This part joins a cargo drone's folding arm, a carbon tube of 52 mm, to its hinge; from the arm's stop face, with x out along the tube axis, y toward the folding side and z along the hinge axis, the tube starts at x = 32 mm, and two 10 mm shoulder screws with M8 threads come in from outside at x = 0, y = 17, through bushes whose inner faces lie at z = ±27. A latch lever 9.8 mm thick turns on a bolt with a 9 mm seat and 6 mm shank at x = 8, y = −43.6, draws the stop face shut with 0.7 kN, and has a handle that lies 30 mm from the tube axis beyond x = 80. Full thrust bends the joint with 285 N m, or 4.4 kN on each screw, cables pass through in a 36 mm grommet, and 8,000 are needed a year for outdoor use.

Two lugs, a latch ear and a tube socket have to carry 285 N m in one light piece. At 8,000 a year a forging die pays, so I forge it in 7075-T6 with 3° draft and mill only the working faces.

The socket holds 56 mm of tube with a 0.1 mm glue gap. The moment presses on the glue with about 6M / (dL²) = 6 × 285,000 / (52 × 56²) = 10 MPa. Draft thins its wall from 5.9 mm at the flange to 3 mm at the mouth, where the moment is lower. Two M4 screws fix the tube's angle.

Each lug is 13.9 mm thick at its tip. A 10 mm seat, 5 mm deep, takes the screw's shoulder, so the 4.4 kN doesn't shear the M8 thread. The ear is slotted 10.4 mm wide for the lever and reamed in two steps for its bolt. The 36 mm cable way is narrower than the tube, which leaves a shoulder for it to seat on.

The part in FreeCAD (millimetres):

```python
"""Root sleeve."""

import FreeCAD as App
import Part
from FreeCAD import Vector
from math import cos, radians, sin, tan

FORGE_DRAFT = 3
BOTH = (1, -1)
ALONG_X = Vector(1, 0, 0)
TUBE_D = 52
TUBE_START = 32
BOND_GAP = 0.1
PIN_Y = 17
PIN_D = 10
HINGE_GAP, FLANGE_T, LUG_R = 23, 9, 12
LUG_INSIDE = 13
LUG_OUTSIDE = 26.9
PIN_SUNK = 5
PIN_THREAD = 9
SLEEVE_OUTLINE = [(33, -33), (33, 33), (-16, 33), (-54, 17), (-54, -17), (-16, -33)]
SLEEVE_END, SLEEVE_D, ROOT_SCREW_X, ROOT_SCREW_SEAT = 88, 64, 50, 30.5
CABLE_WAY = 36
LATCH_Y, LATCH_X, EAR_R, EAR_SLOT, EAR_OUTSIDE = -44, 8, 7, 5.2, 14
BOLT_SEAT = 9
BOLT_SHANK = 6
BOLT_THROW = 0.4
BOLT_Y = LATCH_Y + BOLT_THROW


def polar(r, angle):
    return r * cos(radians(angle)), r * sin(radians(angle))


def slope(angle):
    return tan(radians(angle))


def outline(points, radius, x, inset=0):
    """A convex (y, z) polygon with rounded corners, anticlockwise about X, drawn inset at x."""
    corners = [Vector(x, y, z) for y, z in points]
    arcs = []
    for i, corner in enumerate(corners):
        back = (corners[i - 1] - corner).normalize()
        ahead = (corners[(i + 1) % len(corners)] - corner).normalize()
        inward = (back + ahead).normalize()
        centre = corner + inward * (radius / sin(back.getAngle(ahead) / 2))
        r = radius - inset
        arcs.append((centre - back.cross(ALONG_X) * r, centre - inward * r, centre + ahead.cross(ALONG_X) * r))
    edges = []
    for i, arc in enumerate(arcs):
        edges.append(Part.Arc(*arc).toShape())
        edges.append(Part.LineSegment(arc[2], arcs[(i + 1) % len(arcs)][0]).toShape())
    return Part.Wire(edges)


def forged_block(points, radius, x0, x1):
    """A rounded block from x0 to x1, narrowing toward x1 by the forging draft."""
    inset = abs(x1 - x0) * slope(FORGE_DRAFT)
    return Part.makeLoft([outline(points, radius, x0), outline(points, radius, x1, inset)], True, True)


def forged_lugs(root, inside, outside):
    """Two hinge lugs, drafted from their tips to the flange at x = root."""
    flare = (root + LUG_R + 1) * slope(FORGE_DRAFT)
    tip = -(LUG_R + 1)
    ends = [Vector(x, PIN_Y + y, 0) for x, y in (polar(LUG_R, 90 + FORGE_DRAFT), polar(LUG_R, 180), polar(LUG_R, 245))]
    sides = Part.makePolygon([
        ends[2],
        Vector(root, ends[2].y - (root - ends[2].x) * slope(25), 0),
        Vector(root, ends[0].y + (root - ends[0].x) * slope(FORGE_DRAFT), 0),
        ends[0],
    ])
    profile = Part.Wire([Part.Arc(*ends).toShape()] + sides.Edges)
    lug = Part.Face(profile).extrude(Vector(0, 0, outside + 5))
    section = [(tip, inside), (root, inside - flare), (root, outside + flare), (tip, outside), (tip, inside)]
    drafted = Part.Face(Part.makePolygon([Vector(x, -60, z) for x, z in section])).extrude(Vector(0, 120, 0))
    lug = lug.common(drafted)
    return [lug, lug.mirror(Vector(0, 0, 0), Vector(0, 0, 1))]


def forged_ear(root):
    """The block on the latch side, with 1 mm of stock on its stop face."""
    y, z = EAR_R + 1.25, EAR_OUTSIDE + 1.25
    corners = [(LATCH_Y + y, -z), (LATCH_Y + y, z), (LATCH_Y - y, z), (LATCH_Y - y, -z)]
    return forged_block(corners, 3, root, -1)


def mill_away(x0, x1, y0, y1, z0, z1):
    return Part.makeBox(x1 - x0, y1 - y0, abs(z1 - z0), Vector(x0, y0, min(z0, z1)))


def bore(x, y, z, d, depth, side):
    """A hole along Z from its mouth at z, running down for side 1 and up for side -1."""
    return Part.makeCylinder(d / 2, depth, Vector(x, y, z), Vector(0, 0, -side))


def sleeve_forging():
    middle = HINGE_GAP + FLANGE_T / 2
    flange = [forged_block(SLEEVE_OUTLINE, 4, middle, middle + side * FLANGE_T / 2) for side in BOTH]
    start = HINGE_GAP + FLANGE_T
    length = SLEEVE_END - start
    stud = Part.makeCone(SLEEVE_D / 2, SLEEVE_D / 2 - length * slope(FORGE_DRAFT), length, Vector(start, 0, 0), ALONG_X)
    lugs = forged_lugs(HINGE_GAP, LUG_INSIDE, LUG_OUTSIDE + 0.5)
    return flange[0].multiFuse([flange[1], *lugs, forged_ear(HINGE_GAP), stud]).removeSplitter()


def make_root_sleeve():
    seat = TUBE_D / 2 + BOND_GAP
    sleeve = sleeve_forging()
    for side in BOTH:
        sleeve = sleeve.cut(mill_away(-HINGE_GAP, HINGE_GAP, -20, 40, side * LUG_OUTSIDE, side * 40))
    sleeve = sleeve.cut(mill_away(-5, 0, -60, -30, -20, 20))
    sleeve = sleeve.cut(mill_away(-5, HINGE_GAP, -60, -30, -EAR_SLOT, EAR_SLOT))

    # cable way, tube seat and its chamfered mouth
    sleeve = sleeve.cut(Part.makeCylinder(CABLE_WAY / 2, TUBE_START - HINGE_GAP, Vector(HINGE_GAP, 0, 0), ALONG_X))
    sleeve = sleeve.cut(Part.makeCylinder(seat, SLEEVE_END - TUBE_START, Vector(TUBE_START, 0, 0), ALONG_X))
    sleeve = sleeve.cut(Part.makeCone(seat, seat + 0.6, 0.6, Vector(SLEEVE_END - 0.6, 0, 0), ALONG_X))

    bores = []
    for side in BOTH:
        # spot faces
        for x, y, z, d, depth in ((0, PIN_Y, LUG_OUTSIDE - PIN_SUNK, PIN_D, PIN_SUNK),
                                  (ROOT_SCREW_X, 0, ROOT_SCREW_SEAT, 10, 4),
                                  (LATCH_X, BOLT_Y, EAR_OUTSIDE - 0.5, 14, 4)):
            bores.append(bore(x, y, side * (z + depth), d, depth, side))
        # threads of the pins and the root screws, M8 and M4
        bores.append(bore(0, PIN_Y, side * LUG_OUTSIDE, 8, PIN_SUNK + PIN_THREAD + 4, side))
        bores.append(bore(ROOT_SCREW_X, 0, side * ROOT_SCREW_SEAT, 4, 7, side))
    # lever bolt
    for d, depth in ((BOLT_SEAT, EAR_OUTSIDE - 3), (BOLT_SHANK, 2 * EAR_OUTSIDE + 1)):
        bores.append(bore(LATCH_X, BOLT_Y, EAR_OUTSIDE - 0.5, d, depth, 1))
    for hole in bores:
        sleeve = sleeve.cut(hole)
    return sleeve.removeSplitter()


result = make_root_sleeve()
Part.show(result)
```
